A server rail adjusts to its rack by a channel that slides in a sleeve and carries the rear bracket. With the rail shut, x runs back from the front flange, y outward from the sleeve's web, z from the centre line (mm).

- Sleeve: x 110.3 to 464.3; inside 40.18 high and 7.49 deep; lips 32.6 apart.
- Travel 284. It enters from the rear and must then stay captive.
- Shut stop: a 2 mm peg, rear side at x 48.3, z 2, y 1.5 to 2.2.
- Drawn stop: a lance in the sleeve, front face at x 390.8, on the centre line, up to y 1.55.
- Clear the front bracket's ridge: y 1.5, z ±7.1, ahead of x 84.6.
- Rear bracket: face at y 0.1; four 3 mm rivets at x 483.5 and 503.5, z ±12.3.
- Clear the rear bracket's lead-in (x 469 to 473.7, z ±5, up to y 1.3) and the rear latch, whose pads swing forward to x 509.2.
- Load: 85 N up or down at a post up to 370 behind the sleeve.
- Dry indoor air; 100,000 a year.

The load gives 85 × 0.37 = 31 Nm. A lipped channel of this height in 1.21 mm sheet has a section modulus of about 680 mm³, so it sees some 46 MPa. Plain DC01 is enough, made in a progressive die and zinc plated.

The channel is 39.88 mm high, which leaves 0.15 mm a side in the sleeve, and its lips run under the sleeve's with 0.2 mm. It is 460.7 mm long, so 132 mm stays in the sleeve at full draw.

A band along the middle is raised by 1.6 mm. It passes over the bracket's ridge and the sleeve's lance, and its front edge meets the peg by 0.5 mm.

The drawn stop is a 7.6 mm wide tongue cut in the band. It is left flat while the channel goes in past the lance, then joggled down by 1.45 mm. Its tip now meets the lance over 1.1 mm of height, and the channel is captive.

The part in CadQuery (millimetres):

```python
"""Extension. Its tongue is joggled once it lies in the sleeve.

Here y runs inward from the back of the sleeve's web: the brief's y is -1.21 - y.
"""

from math import sin, tan
import cadquery as cq

UP = cq.Vector(0, 0, 1)
SIDES = (1, -1)
T = 1.21
R = 0.65
PLAY = 0.1
SLIP = 0.15
SLEEVE_Z = 21.3
LIP_Z = 16.3
LIP_Y = -8.7
EXTENSION_X, BAND_Z, BAND_H = (48.3, 509), 7, 1.6
BAND_HOLES, BAND_HOLE = (73.2, 493.4), 4.4
TONGUE_X, TONGUE_W, TONGUE_GAP, TONGUE_KNEE, TONGUE_DROP = (82.3, 106.8), 7.6, 1.3, (100.5, 102.2), 1.45
BRACKET_Y = -T - PLAY  # outside of the rear bracket, inside of the extension
LARGE = 3

REAR_RIVETS = [(x, s * 12.3) for x in (483.5, 503.5) for s in SIDES]


def plate(plane, depth, corners):
    """An outline, extruded along its plane's normal; a corner's third number is its radius."""
    points = [cq.Vector(*c[:2]) for c in corners]
    outline, here = plane, None
    for k, (corner, point) in enumerate(zip(corners, points)):
        before, after = ((points[n % len(points)] - point).normalized() for n in (k - 1, k + 1))
        radius = corner[2] if len(corner) > 2 else 0
        half = before.getAngle(after) / 2
        start, end = (point + way * (radius / tan(half)) for way in (before, after))
        if here is None:
            outline = outline.moveTo(start.x, start.y)
        elif (start - here).Length > 1e-6:
            outline = outline.lineTo(start.x, start.y)
        if radius:
            middle = point + (before + after).normalized() * (radius / sin(half) - radius)
            outline = outline.threePointArc((middle.x, middle.y), (end.x, end.y))
        here = end
    return outline.close().extrude(depth)


def bent(plane, width, t, radius, corners):
    """Bent sheet, by the corners of its middle plane."""
    points = [cq.Vector(*c) for c in corners]
    ways = [(b - a).normalized() for a, b in zip(points, points[1:])]
    faces = {1: [], -1: []}
    for point, a, b in zip(points, ways[:1] + ways, ways + ways[-1:]):
        mitre, turn = UP.cross(a + b) * (t / 2 / (1 + a.dot(b))), a.cross(b).z
        for s in SIDES:
            r = radius + t * (s * turn < 0) if abs(turn) > 1e-6 else 0
            corner = point + mitre * s
            faces[s].append((corner.x, corner.y, r))
    return plate(plane, width, faces[1] + faces[-1][::-1])


def both(half):
    """The upper half of an outline, with its mirror image."""
    return half[::-1] + [(c[0], -c[1], *c[2:]) for c in half]


def side(y):
    """The plane of x and z at y; it faces outward."""
    return cq.Workplane("XZ", origin=(0, y, 0))


joggled = True

web, wall, lip = BRACKET_Y - T / 2, SLEEVE_Z - T - SLIP - T / 2, LIP_Y + 2 * SLIP - PLAY + T / 2
band, (root, tip) = web - BAND_H, TONGUE_X

section = [(band, BAND_Z), (web, BAND_Z + BAND_H), (web, wall), (lip, wall), (lip, LIP_Z)]
extension = bent(
    cq.Workplane("YZ", origin=(EXTENSION_X[0], 0, 0)), EXTENSION_X[1] - EXTENSION_X[0], T, R, both(section)
)
extension = extension.edges("|Y").filter(lambda e: abs(abs(e.Center().z) - LIP_Z) < 0.01).fillet(1.5)

slit = TONGUE_W / 2 + TONGUE_GAP
cut = [
    (TONGUE_KNEE[0] - 2, TONGUE_W / 2),
    (root, TONGUE_W / 2, 0.65),
    (root, slit, 0.65),
    (tip + TONGUE_GAP + 0.5, slit, 1.5),
]
extension = extension.cut(plate(side(band + T / 2), T, both(cut)))

knee = [
    (TONGUE_KNEE[0] - 2, band),
    (TONGUE_KNEE[0], band),
    (TONGUE_KNEE[1], band + TONGUE_DROP),
    (tip, band + TONGUE_DROP),
]
tongue = bent(
    cq.Workplane("XY", origin=(0, 0, -TONGUE_W / 2)),
    TONGUE_W,
    T,
    R,
    knee if joggled else [knee[0], (tip + 0.4, band)],
)
extension = extension.union(tongue)

band_holes = side(band + T / 2).pushPoints([(x, 0) for x in BAND_HOLES]).circle(BAND_HOLE / 2).extrude(T)
rivet_holes = side(BRACKET_Y).pushPoints(REAR_RIVETS).circle((LARGE + PLAY) / 2).extrude(T)

result = extension.cut(band_holes).cut(rivet_holes)
```
